Moves a yacht's steering wheel 7.5 mm along its shaft fitting when a hand knob turns it. Datum: the front face, on which a washer and the knob are clamped; distances run rearward.

- 316 fitting: M39 x 1.5-6H thread from 12 to 36 mm, relief behind it, floor at 40.
- Wheel: pushed back at its sleeve end (flat from Ø48.6 to Ø57.9) at 9 mm; drawn forward by a lip of Ø51 bore at 4 mm. Between them is a Ø59 recess.
- Fixed nut on the axis, fitted later from the front: Ø28.6 head from 18 to 26 mm, with a 3 mm O-ring round a Ø24.2 groove root that should be squeezed about a fifth. Behind the head the nut is Ø24.
- Travel must end on that head.
- Four M5 countersunk screws on Ø42 hold the knob and reach 8 mm in.
- Push 200 N. Salt, grease. 300 a year.

This part screws in stainless steel and rubs on it at both faces of a collar, so it is phosphor bronze, which doesn't gall there. It is turned from cast tube.

The collar is Ø58 and lies from 4.5 to 9 mm. It pushes the sleeve directly, and after 0.5 mm of play draws the lip. Ahead of it a Ø50 boss passes the lip's bore.

The thread runs from 13 to 38 mm, with a Ø36.5 relief in front. Screwed out 8 mm, it still overlaps the fitting's thread by 18 mm, less the lead-ins. The rear end stays 2 mm off the floor.

A smooth Ø29 bore passes the nut's head and squeezes the O-ring to 2.4 mm, a fifth. At the rear the bore narrows to Ø24.6 for 4 mm. This lip clears the Ø24 nut body and starts 34 mm from the datum, so it meets the head at 26 after exactly 8 mm of travel.

The screw holes go through boss and collar, 9 mm, so the tap runs out and the 8 mm screws stay below the rubbing face.

The part in CadQuery (millimetres):

```python
"""Screw bush."""

import cadquery as cq

EDGE = 0.5
CHAMFER = 1
THREAD_D = 39
RELIEF_W = 4
BUSH_L, BUSH_BORE, BOSS_D, BUSH_RELIEF_D = 38, 29, 50, 36.5
COLLAR_D, COLLAR_T, BOSS_L = 58, 4.5, 4.5
STOP_BORE, STOP_L = 24.6, 4  # this lip meets the wheel nut's head, so the wheel can't be unscrewed
SPINNER_SCREWS = 4
SPINNER_CIRCLE = 42
SCREW_D = 5

body = BOSS_L + COLLAR_T

boss = cq.Workplane("XY").circle(BOSS_D / 2).extrude(-BOSS_L).edges(">Z").chamfer(EDGE)
relief = cq.Workplane("XY").circle(BUSH_RELIEF_D / 2).extrude(-BUSH_L)
collar = (
    cq.Workplane("XY", origin=(0, 0, -BOSS_L))
    .circle(COLLAR_D / 2)
    .extrude(-COLLAR_T)
    .edges("%CIRCLE")
    .chamfer(EDGE)
)
thread = (
    cq.Workplane("XY", origin=(0, 0, -BUSH_L))
    .circle(THREAD_D / 2)
    .extrude(BUSH_L - body - RELIEF_W)
    .edges("<Z")
    .chamfer(CHAMFER)
)

bush = (
    boss.union(relief)
    .union(collar)
    .union(thread)
    .faces(">Z")
    .workplane(origin=(0, 0, 0))
    .cboreHole(STOP_BORE, BUSH_BORE, BUSH_L - STOP_L)
    .faces(">Z")
    .edges(cq.selectors.RadiusNthSelector(0))
    .chamfer(CHAMFER)
    .faces(">Z")
    .workplane(origin=(0, 0, 0))
    .polarArray(SPINNER_CIRCLE / 2, 0, 360, SPINNER_SCREWS)
    .hole(SCREW_D, body)
)

result = bush
```
